Vacuum has to pass from a robot's platform into its turning tool spindle, through the space between two bearings. The housing bore is 28 mm, and the bearings, 28 mm outside, leave 14.5 mm between them. The lower outer ring must be held down; the upper one has to stay free to slide, because a spring preloads it. Contact may only be made outside 25.5 mm diameter, where the bearing seals end. A 17.8 mm sleeve turns inside at up to 300 rpm, with its air holes at mid-length. The housing's air port, a G1/8 hole 9.7 mm wide, enters with its axis 7 mm above the lower bearing. Design the stationary piece that carries the air and its seals; 150 a year.

The ring is 14 mm long, so when it is pressed down on the lower bearing it stays 0.5 mm clear of the upper one. Its outside is 28.04 mm, a press fit that holds the lower bearing. Retaining compound on it closes the air path along the housing bore; what smears higher up is wiped off, so that the upper bearing stays free to slide. Both end faces are recessed 0.5 mm inside 25.5 mm, so they touch only the outer ring and never the seal.

Air runs round a 4.5 mm wide groove outside, through two 4 mm cross holes, and into a matching groove inside. It therefore doesn't matter how the ring is turned when it goes in. The port is wider than this groove, but beyond the port's edge each end of the ring keeps 7 - 0.3 - 4.9 = 1.8 mm of full diameter, where the compound seals.

Two grooves at ±4.5 mm hold O-rings of 1.5 mm cord. Their 20.4 mm root leaves 1.3 mm over the sleeve, a squeeze of 13 per cent. The 18 mm bore clears the sleeve by 0.1 mm all round. It carries little load, so 6061 bar, turned and cross drilled, is enough.

The part in build123d (millimetres):

```python
"""Feed ring. z = 0 is its mid-length, 7 mm above the lower bearing."""

from build123d import *

LEAD = 0.5  # lead-in chamfer
BAR_T = 16
BOSS_BOTTOM = -24.5  # this and the bearings' heights count from the middle of the housing's 16 mm bar, 8.5 mm above the ring's mid-length
BEARING_BORE, BEARING_D, BEARING_W = 15, 28, 7  # 6902
OUTER_LAND = 25.5
FLOOR_T = 2
WAVE_FITTED = 2
BEARING_FLOOR, BEARING_TOP = BOSS_BOTTOM + FLOOR_T, BAR_T / 2 - WAVE_FITTED
BEARING_Z = (BEARING_FLOOR, BEARING_TOP - BEARING_W)
SPACER_L = BEARING_Z[1] - BEARING_FLOOR - BEARING_W
FEED_GAP, FEED_TIGHT = 0.5, 0.04  # the feed ring is pressed down on the lower outer ring, with sealing retainer, and stays clear of the upper one
FEED_L, FEED_BORE, FEED_HOLE, FEED_GROOVE, FEED_WAIST = SPACER_L - FEED_GAP, 18, 4, 4.5, 25
SEAL_AT = 4.5
SEAL_ROOT = 20.4
SEAL_W = 2
DOWN = (Align.CENTER, Align.CENTER, Align.MAX)
CUT = Mode.SUBTRACT
ALONG_X = Rot(0, 90, 0)


def turned(corners, mode=Mode.ADD):
    """Revolves a half section of (radius, z) about Z."""
    with BuildSketch(Plane.XZ) as half:
        Polygon(*corners, align=None)
    revolve(half.sketch, Axis.Z, mode=mode)


def sleeve(bore, outside, z0, z1, mode=Mode.ADD):
    turned([(bore / 2, z0), (outside / 2, z0), (outside / 2, z1), (bore / 2, z1)], mode)


def bore(d, depth, lead=LEAD):
    """A hole down from each place, with its lead-in."""
    Cylinder(d / 2, depth, align=DOWN, mode=CUT)
    if lead:
        Cone(d / 2, d / 2 + lead, lead, align=DOWN, mode=CUT)


def feed_ring_section():
    r, land, inside, end = (BEARING_D + FEED_TIGHT) / 2, OUTER_LAND / 2, FEED_BORE / 2, FEED_L / 2
    return [(r - 0.3, -end), (r, 0.3 - end), (r, end - 0.3), (r - 0.3, end)], [(land, end), (land, end - LEAD), (inside + LEAD, end - LEAD), (inside, end - 2 * LEAD)]


FEED_GROOVES = [(SEAL_AT, SEAL_W), (0, FEED_GROOVE), (-SEAL_AT, SEAL_W)]

outside, mouth = feed_ring_section()
with BuildPart() as ring:
    turned(outside + mouth + [(r, -z) for r, z in mouth[::-1]])
    sleeve(FEED_WAIST, 2 * BEARING_D, -FEED_GROOVE / 2, FEED_GROOVE / 2, CUT)
    for z, width in FEED_GROOVES:
        sleeve(BEARING_BORE, SEAL_ROOT, z - width / 2, z + width / 2, CUT)
    with Locations(Pos(BEARING_D / 2, 0, 0) * ALONG_X):
        bore(FEED_HOLE, BEARING_D, 0)

result = ring.part
```
